Cover for an idler roller inside a toy's case. It holds the roller's pin down in its slots and keeps hair and dirt from getting past the roller into the mechanism.

Datum: the top of the slotted rim that it sits over, at the roller's middle. The rim's top is 1.4 mm thick round an opening 16.7 × 23.7 mm, the longer way across the pin. On the side toward the toy's middle a drain 5 mm wide cuts through the rim, down to the case's floor 3.65 mm below the datum. The roller is 22 mm across and 14.5 mm wide, with 2 mm of side play in all. Its pin, 2.5 mm in diameter and 24 mm long, has its axis 0.45 mm below the datum. In line with the pin, 16.5 mm either side, stand bosses 6.2 mm across, 8.3 mm high above the datum, with 2.3 mm pilots for 2.9 × 13 screws.

If someone leans on the end of the toy, the pin pushes up with 250 N. The yearly need is 60,000.

The pin's 250 N goes up into this part and out through two screws, so the path between them is what I stiffen.

A vault 1.6 mm thick covers the roller with 1 mm of room round it. Its foot stands on the rim but leaves the drain open, so some hair and dirt can still get in there. The foot must get a tongue on that side, 4.6 mm wide and hanging 3 mm down into the drain. The 0.65 mm left under it still lets water out and stops tufts and coarse grit, though a single hair can slip through. On each side a bar 4.2 mm wide runs out to the screw ear, with a round seat that touches the top of the pin. A taller rib stands on the bar, and a 3 mm gusset ties the ear back to the vault.

Each ear is 10 mm across and hollowed 8.3 mm deep to fit over its boss, which locates the hood; 2.2 mm of plastic lies under the screw head. The part is moulded in ABS. Vault, seats and cups all open downward, so a plain two-part mould makes it.

CAD program (FreeCAD, mm):

```python
"""Roller hood."""

import math

import FreeCAD as App
import Part
from FreeCAD import Vector

WALL = 2.5  # height of the bars that hold the pin down
DRAFT = 1
LEAD_IN = 0.4
ROOT_R = 0.8  # inside corners of the mouldings
CLEAR_D = 3.3
SEAT_T = 2.2  # plastic under each screw head
CUP_D = 6.4
ROLLER_D = 22
ROLLER_WINDOW = (16.5, 23.5)
ROLLER_LIFT = 0.7  # the roller hangs this far off the ground, so that the toy's drive wheels always carry weight
ROLLER_Z = ROLLER_D / 2 + ROLLER_LIFT
PIN_D, PIN_PLAY = 2.5, 0.2
HOOD_Z = ROLLER_Z + 0.45  # the top of the pin lies in a round seat of the hood
HOOD_T, HOOD_GAP, HOOD_PITCH, HOOD_CUP_H, HOOD_EAR_D, HOOD_BAR_W = 1.6, 1, 33, 8.3, 10, 4.2
GUSSET_SPAN, GUSSET_RUN, GUSSET_H, GUSSET_W = 26.6, 5, 2.3, 3  # from the hood's vault down to its ears


def tan(degrees):
    return math.tan(math.radians(degrees))


def rectangle(length, width, z):
    """A rectangular wire, centred on the z axis."""
    x, y = length / 2, width / 2
    return Part.makePolygon([Vector(-x, -y, z), Vector(x, -y, z), Vector(x, y, z), Vector(-x, y, z), Vector(-x, -y, z)])


def bar(length, width, height):
    """A bar along x that stands on z = 0, with draft on its long sides."""
    x, low, high = -length / 2, width / 2, width / 2 - height * tan(DRAFT)
    section = Part.makePolygon(
        [Vector(x, -low, 0), Vector(x, low, 0), Vector(x, high, height), Vector(x, -high, height), Vector(x, -low, 0)]
    )
    return Part.Face(section).extrude(Vector(length, 0, 0))


def axle(radius, z):
    """A cylinder along x, as long as the hood's pitch, with its axis at z."""
    cylinder = Part.makeCylinder(radius, HOOD_PITCH, Vector(0, 0, -HOOD_PITCH / 2))
    return cylinder.rotated(Vector(0, 0, 0), Vector(0, 1, 0), 90).translated(Vector(0, 0, z))


def lead_in(d, z, way, size=LEAD_IN):
    """The cone that chamfers a hole of diameter d whose mouth is at z and which runs up (1) or down (-1)."""
    return Part.makeCone(d / 2 + size, d / 2 - size, 2 * size, Vector(0, 0, z), Vector(0, 0, way))


def cup(depth):
    """The hollow in an ear that sits on a boss, with the hole for its screw."""
    mouth_d = CUP_D + 2 * depth * tan(DRAFT)
    hollow = Part.makeCone(mouth_d / 2, CUP_D / 2, depth)
    screw_hole = Part.makeCylinder(CLEAR_D / 2, depth + SEAT_T)
    return hollow.multiFuse([screw_hole, lead_in(mouth_d - 0.2, 0, 1)]).removeSplitter()


def hood_vault(wall):
    """The vault over a roller, filled, a wall outside the room that it leaves."""
    radius = ROLLER_D / 2 + HOOD_GAP + wall
    block = bar(3 * radius, ROLLER_WINDOW[0] + 0.4 + 2 * wall, radius + 1)
    block = block.rotated(Vector(0, 0, 0), Vector(0, 0, 1), 90)
    vault = block.common(axle(radius, ROLLER_Z - HOOD_Z))
    arches = [e for e in vault.Edges if not isinstance(e.Curve, Part.Line)]
    return vault.makeFillet(ROOT_R + wall, arches)


ear_h = HOOD_CUP_H + SEAT_T
ear_places = [Vector(x, 0, 0) for x in (-HOOD_PITCH / 2, HOOD_PITCH / 2)]

ears = [Part.makeCone(HOOD_EAR_D / 2, HOOD_EAR_D / 2 - ear_h * tan(DRAFT), ear_h, place) for place in ear_places]
# the bar that holds the pin down, and its rib
bars = [bar(HOOD_PITCH, width, height) for width, height in ((HOOD_BAR_W, WALL), (PIN_D + 1, ear_h))]
# A gusset from the vault down to each ear
gussets = Part.makeLoft(
    [
        rectangle(GUSSET_SPAN, GUSSET_W, ear_h),
        rectangle(GUSSET_SPAN - 2 * GUSSET_RUN, GUSSET_W - 2 * GUSSET_H * tan(DRAFT), ear_h + GUSSET_H),
    ],
    True,
)
hood = hood_vault(HOOD_T).multiFuse(ears + bars + [gussets]).removeSplitter()

hood = hood.cut(axle(PIN_D / 2 + PIN_PLAY / 4, ROLLER_Z - HOOD_Z - PIN_PLAY / 4))
hood = hood.cut(hood_vault(0))
for place in ear_places:
    hood = hood.cut(cup(HOOD_CUP_H).translated(place))

result = hood
Part.show(result)
```
